- The part is the see-through front of a toy robot's face. Lit dots behind it must show, and everything else must disappear when they are off.
- It lies flush in a pan of the white face frame. The pan's opening is 52.4 mm wide and 80.3 mm high, from 48.8 to 129.1 mm above the floor.
- The face is a barrel surface: 105 mm radius up and down, 200 mm across.
- A black mask lies 1.2 mm under the face surface.
- Slots of 7.8 × 1.4 mm pass through the pan on the centre line, at heights 50 and 127.2 mm.
- Two catches stand at height 84 mm, 26.3 mm either side of the centre. Their rear edges are 7.4 mm behind the face surface.
- The pan's floor lies 2.1 to 3.3 mm under the face surface. In front of each catch, a slot 2.1 mm wide and 6.4 mm high passes through mask and pan, its outer side 26.2 mm from the centre.
- It is fitted last, from the front, and must not come off in a child's hands.
- 100,000 a year.

Polycarbonate is clear, takes a smoke tint and bends without cracking, so one moulding can be both window and fastener. The shell is 1.2 mm thick and follows the barrel surface, with 0.1 mm round its edge. The edge tapers toward the back, which lets it leave the mould and find its seat.

Two plain tabs, 7.4 × 1.1 mm, locate it at top and bottom. Two hooks at the sides hold it. Each hook is about 6.3 mm long and 1.2 mm thick and bends 0.6 mm to pass the pan and its catch. The strain is 1.5 × 1.2 × 0.6/6.3² = 2.7%, which polycarbonate takes for a single assembly. Behind the catch it has 0.2 mm of play.

Any gate mark on the window would show, and one on its edge would foul the 0.1 mm gap. I feed the mould at the end of the top tab, out of sight behind the pan.

The model, in FreeCAD:

```python
"""Visor. X points forward from the wheels' axle, Y to the robot's left from its centre, Z up from the floor."""

import FreeCAD as App
import Part
from FreeCAD import Vector
import math

THIN = 1.2
DRAFT = 0.6
FACE_X, FACE_Z, FACE_R, FACE_CROWN = -85.8, 42.5, 105, 200
VISOR = [(0, 48.9), (9.5, 49.5), (16.5, 51.3), (21.7, 55.2), (24.8, 62.5), (26.1, 75), (25.8, 90), (24.9, 103), (23.8, 115.5), (23, 122), (21.8, 125.3), (18.4, 127.3), (10, 128.6), (0, 129)]
VISOR_T, MASK_T = 1.2, 0.8
PAN_DEPTH = VISOR_T + MASK_T + 0.1
VISOR_APEX = (-90, 0, 72)  # its edge runs toward this point, which gives it draft all round
TAB_W, TAB_T, TAB_Z = 7.5, 1.2, (50, 127.2)
HOOK_Y, HOOK_Z, HOOK_W = 26.1, 84, 6
HOOK_X = 1.2
HOOK_BARB = 0.7


def rib(root, tip, at, w, h):
    """A rib along X, w by h at its tip, with draft toward its root."""
    grow, rims = abs(tip - root) * math.tan(math.radians(DRAFT)), []
    y, z = at
    for x, g in ((root, grow), (tip, 0)):
        dy, dz = w / 2 + g, h / 2 + g
        rims.append(Part.makePolygon([
            Vector(x, y - dy, z - dz),
            Vector(x, y + dy, z - dz),
            Vector(x, y + dy, z + dz),
            Vector(x, y - dy, z + dz),
            Vector(x, y - dy, z - dz),
        ]))
    return Part.makeLoft(rims, True, True)


def prism(start, end, corners):
    points = [Vector(x, y, start) for x, y in corners]
    return Part.Face(Part.makePolygon(points + points[:1])).extrude(Vector(0, 0, end - start))


def both(shape):
    return [shape, shape.mirror(Vector(0, 0, 0), Vector(0, 1, 0))]


def spline(points, knots, start, end):
    """The cubic spline through points at the given knots, with these derivatives at its ends."""
    n = len(points)
    h = [b - a for a, b in zip(knots, knots[1:])]
    slopes = [start] + [Vector(0, 0, 0)] * (n - 2) + [end]
    # settle the inner slopes until the curvature is continuous
    for _ in range(50):
        for i in range(1, n - 1):
            a, b = h[i - 1], h[i]
            pull = (points[i] - points[i - 1]) * (3 / a**2) + (points[i + 1] - points[i]) * (3 / b**2)
            slopes[i] = (pull - slopes[i - 1] * (1 / a) - slopes[i + 1] * (1 / b)) * (a * b / (2 * (a + b)))
    leave = [points[i] + slopes[i] * (h[i] / 3) for i in range(n - 1)]
    arrive = [points[i + 1] - slopes[i + 1] * (h[i] / 3) for i in range(n - 1)]
    inner = [arrive[i - 1] + (arrive[i - 1] - leave[i - 1]) * (h[i] / h[i - 1]) for i in range(1, n - 1)]
    curve = Part.BSplineCurve()
    curve.buildFromPolesMultsKnots(
        [points[0], leave[0]] + inner + [arrive[-1], points[-1]],
        [4] + [1] * (n - 2) + [4], knots, False, 3)
    return curve.toShape()


def loop(half, outline):
    """A closed curve in a left and a right half, through points that belong to those of an outline."""
    run = [0.0]
    for a, b in zip(outline, outline[1:]):
        run.append(run[-1] + math.dist(a, b))
    start = Vector(0, half[1].y / run[1], 0)
    end = Vector(0, -half[-2].y / (run[-1] - run[-2]), 0)
    return Part.Wire(both(spline(half, run, start, end)))


def face_x(y, z, depth=0):
    crown = FACE_CROWN - depth
    return FACE_X + math.sqrt((FACE_R - depth - crown + math.sqrt(crown**2 - y**2)) ** 2 - (z - FACE_Z) ** 2)


def behind_face(depth=0):
    """All that lies behind the face, from a depth under it."""
    edge, middle = face_x(70, FACE_Z, depth), face_x(0, FACE_Z, depth)
    a, b, c, d = [Vector(x, y, FACE_Z) for x, y in ((edge, -70), (edge, 70), (FACE_X + 5, 70), (FACE_X + 5, -70))]
    section = Part.Face(Part.Wire([
        Part.Arc(a, Vector(middle, 0, FACE_Z), b).toShape(),
        Part.LineSegment(b, c).toShape(),
        Part.LineSegment(c, d).toShape(),
        Part.LineSegment(d, a).toShape(),
    ]))
    centre, axis = Vector(FACE_X, 0, FACE_Z), Vector(0, -1, 0)
    section.rotate(centre, axis, -70)
    return section.revolve(centre, axis, 160)


def visor_cone():
    """The visor's outline, drawn out from its apex."""
    apex = Vector(*VISOR_APEX)
    rays = [Vector(face_x(y, z), y, z) - apex for y, z in VISOR]
    return Part.makeLoft([loop([apex + r * (reach / (r.x + 0.15 * r.z)) for r in rays], VISOR) for reach in (50, 125)], True, True)


def tab_end(z):
    """Where the visor's top or bottom tab ends, just behind the pan."""
    return face_x(0, z, PAN_DEPTH + THIN) - 0.3


visor = visor_cone().cut(behind_face(VISOR_T))
tabs = [rib(face_x(0, z) + 1, tab_end(z), (0, z), TAB_W - 0.1, TAB_T - 0.1) for z in TAB_Z]
hook = [(15, HOOK_Y - 0.16), (HOOK_X, HOOK_Y), (HOOK_X, HOOK_Y + HOOK_BARB), (HOOK_X - 1.8, HOOK_Y - 0.1), (HOOK_X - 1.8, HOOK_Y - TAB_T), (15, HOOK_Y - TAB_T - 0.18)]
hooks = both(prism(HOOK_Z - HOOK_W, HOOK_Z + HOOK_W, hook).common(rib(16, HOOK_X - 2, (HOOK_Y, HOOK_Z), 8, HOOK_W - 0.1)))
visor = visor.multiFuse(tabs + hooks)
visor = visor.common(behind_face()).removeSplitter()

result = visor
Part.show(result)
```
